When users cut bands from a gel lit at 302 nm, a removable screen must stand between the gel and the face of the person in front. They look through it and work with both hands round its sides.

It drops into a slot at the front of a drawer 300 wide. The gel window behind is 210 wide and begins 62 mm behind the slot. Both are centred on the drawer.

The slot leans back 30 degrees over the gel. It is 227 long with round ends, 4.6 wide and 14 deep. Measured from its floor and centre:

- Two sprung 4 mm balls stand 1 mm out of the rear wall at ±95, height 6. They should lock the screen, with about 20 N to pull it free.
- A reed switch must sense a magnet, 6 across and 3 thick, at 0, height 6.

It is cleaned with water only. We build 300 a year.

The screen must stop 302 nm and still show the bands, so it is amber acrylic, cut by laser from flat sheet. Water-only cleaning allows this, as ethanol would craze it. I chose extruded sheet, 4 mm and true within 0.3, so that the thickest still has 0.3 of play in the slot. Cast sheet varies more and could jam.

The tongue is 222 wide, because only 227 - 4.6 = 222.4 mm of the slot is straight. It is 18 long in a slot of 14, so it stands on the slot's floor and the shoulders stay clear of the drawer.

A ball standing out 1 mm is 2 x √(2² - 1²) = 3.46 mm across at the wall, so it drops fully into a 3.5 mm hole. A 6.2 mm hole takes the magnet.

The pane is 240 wide: 15 beyond the window each side, with 30 of drawer left for each hand. It reaches 224 x cos 30° = 194 mm above the slot. All outer corners are rounded.

CAD program (build123d, mm):

```python
"""Shield."""

from build123d import *

SHIELD_W = 240
SHIELD_L = 224
SHIELD_T = 4
SHIELD_R = 8
TONGUE_W = 222
SLOT_DEPTH = 14
DETENT_X = 95
DIMPLE_D = 3.5
KEY_D = 6
KEY_Y = 6
CUT = Mode.SUBTRACT


def span(half, middle=0):
    return middle - half, middle + half


def circles(d, points, mode=CUT):
    with Locations(*points):
        Circle(d / 2, mode=mode)


shoulder = SLOT_DEPTH + 4
with BuildPart() as p:
    with BuildSketch():
        with Locations((0, shoulder)):
            RectangleRounded(SHIELD_W, SHIELD_L - 4, SHIELD_R, align=(Align.CENTER, Align.MIN))
        RectangleRounded(TONGUE_W, 2 * shoulder, 3, align=(Align.CENTER, Align.MIN))
        circles(KEY_D + 0.2, [(0, KEY_Y)])
        circles(DIMPLE_D, [(x, KEY_Y) for x in span(DETENT_X)])
    extrude(amount=SHIELD_T)

result = p.part
```
